Four motor driver boards stand upright side by side on the deck of a contest robot, and need one holder. They are already joined by standoffs into a block 116.4 mm long. Each end of the block has four M3 threads on a rectangle 60 mm wide and 46 mm high, whose middle must lie 74 mm above the deck. The boards are 70 mm wide and 56 mm high, get warm, and have plugs on their top edges that are pulled upward with up to 40 N. The deck is 1.5 mm polycarbonate with two 3.4 mm holes, 96 mm apart, on the block's middle line. One is needed a year, and weight counts.

The block is stiff already, so the holder needs only a floor and two cheeks that take its end screws. For one piece I print it in PA12 by sintering. Floor and cheeks then come out as one, with no brackets to join.

The cheeks stand 116.4 mm apart inside, are 3 mm thick and rise to 102 mm, 5 mm above the upper screws. Each is cut away to two 10 mm posts with a cross tie at the lower screws. Air passes through the openings, and the gaps between the boards are open to front and rear.

The floor is 3 mm thick with a window of 80 x 50 mm, which saves weight where nothing bears. Its solid ends hold the deck bolts about 10 mm inside the cheeks. A 40 N pull at one end comes down two posts, 30 mm to each side of the bolt. It bends floor and cheek foot with about 20 x 30 / 70 = 9 MPa, little for PA12.

The model, in CadQuery:

```python
"""Driver rack."""

import cadquery as cq

CLEARANCE = {3: 3.4, 4: 4.5}
DRIVER = (70, 56, 1.6)
DRIVER_HOLES = [(x, y) for x in (-30, 30) for y in (-23, 23)]
DRIVER_SPACER = 22
DRIVER_RACK_W = 5 * DRIVER_SPACER + 4 * DRIVER[2]
DRIVER_RACK_BOLTS = [(x, 0) for x in (-48, 48)]
DRIVER_Z = 74

inner, (rod_y, rod_z) = DRIVER_RACK_W / 2, DRIVER_HOLES[-1]


def block(y, z):
    """A cheek-thick box of width y, between two values of z."""
    return (
        cq.Workplane("YZ", origin=(inner, 0, z[0]))
        .rect(y, z[1] - z[0], centered=(True, False))
        .extrude(3)
    )


window = (
    cq.Workplane("XY")
    .rect(2 * inner - 36, DRIVER[0] - 20)
    .extrude(3)
    .edges("|Z")
    .fillet(4)
)
base = (
    cq.Workplane("XY")
    .rect(2 * inner + 6, DRIVER[0])
    .pushPoints(DRIVER_RACK_BOLTS)
    .circle(CLEARANCE[3] / 2)
    .extrude(3)
    .cut(window)
)

holes = (
    cq.Workplane("YZ", origin=(inner, 0, DRIVER_Z))
    .pushPoints(DRIVER_HOLES)
    .circle(CLEARANCE[3] / 2)
    .extrude(3)
)
cheek = (
    block(DRIVER[0], (3, DRIVER_Z + rod_z + 5))
    .cut(block(2 * (rod_y - 5), (DRIVER_Z - rod_z + 6, DRIVER_Z + rod_z + 5)))
    .cut(block(2 * (rod_y - 5), (10, DRIVER_Z - rod_z - 6)))
    .cut(holes)
)

result = base.union(cheek).union(cheek.mirror("YZ"))
```
